A plugged connector hangs from the lower end cap of a buoy, and ropes or boat hooks could tear it off. Design the guard that stands round it.

The datum is the cap's axis, with angles seen from above. The guard's upper face lies 65 mm below the cap, on four spacers 13 mm in diameter at radius 75.5 mm, the first at -22.5 degrees. M6 screws come up through it; their heads are 10 mm across and 6 mm high and mustn't catch a line. The plug's stiff part ends 55 mm below the cap. Its pull tail hangs on down within 59 mm of the axis and must stay in reach.

A zinc block is bolted on top with one M6 bolt at radius 75.5 mm, 114 degrees. Four bridle legs pass outside, at radius 84.5 mm.

Worst load: the buoy hanging on a caught rope, 0.5 kN midway between two spacers. Sea water; 20 a year.

The tail must hang through and the legs pass outside, so the guard is a flat ring. I cut it by laser from 10 mm 316, then drill and counterbore it.

Its outside is 165 mm, 2 mm clear of the legs. The 130 mm opening leaves 6 mm round the tail's path and room to reach for it. The 17.5 mm band between them covers the full face of each spacer.

With 0.5 kN in the middle of a 107 mm span, the bending moment is 13.4 N m. On a section of 17.5 by 10 mm that is 46 MPa, and across the zinc's bolt hole about 74 MPa, well under yield.

The four screw holes have counterbores 11 mm wide and 6 mm deep from below, so the heads lie flush, with 4 mm of steel above them. The spacers' radius leaves only 1.5 mm of rim outside each counterbore. I accept that, because the screw pulls on the floor and not on the rim.

A fifth plain hole takes the zinc's bolt.

CAD program (CadQuery, mm):

```python
"""Guard ring."""

import math
import cadquery as cq

M6_CLEAR = 6.6
GUARD_OD, GUARD_ID, GUARD_T, GUARD_R, GUARD_TURN = 165, 130, 10, 75.5, -22.5
GUARD_SINK_D, GUARD_SINK_L, GUARD_ANODE_TURN = 11, 6, 114


def polar(r, turn):
    return r * math.cos(math.radians(turn)), r * math.sin(math.radians(turn))


def circle_of(r, count, start=0):
    return [polar(r, start + 360 * k / count) for k in range(count)]


GUARD_HOLES = circle_of(GUARD_R, 4, GUARD_TURN)

ring = (
    cq.Workplane("XY")
    .circle(GUARD_OD / 2)
    .circle(GUARD_ID / 2)
    .extrude(GUARD_T)
    .pushPoints(GUARD_HOLES)
    .circle(GUARD_SINK_D / 2)
    .cutBlind(GUARD_SINK_L)
    .pushPoints(GUARD_HOLES + [polar(GUARD_R, GUARD_ANODE_TURN)])
    .circle(M6_CLEAR / 2)
    .cutThruAll()
)

result = ring
```
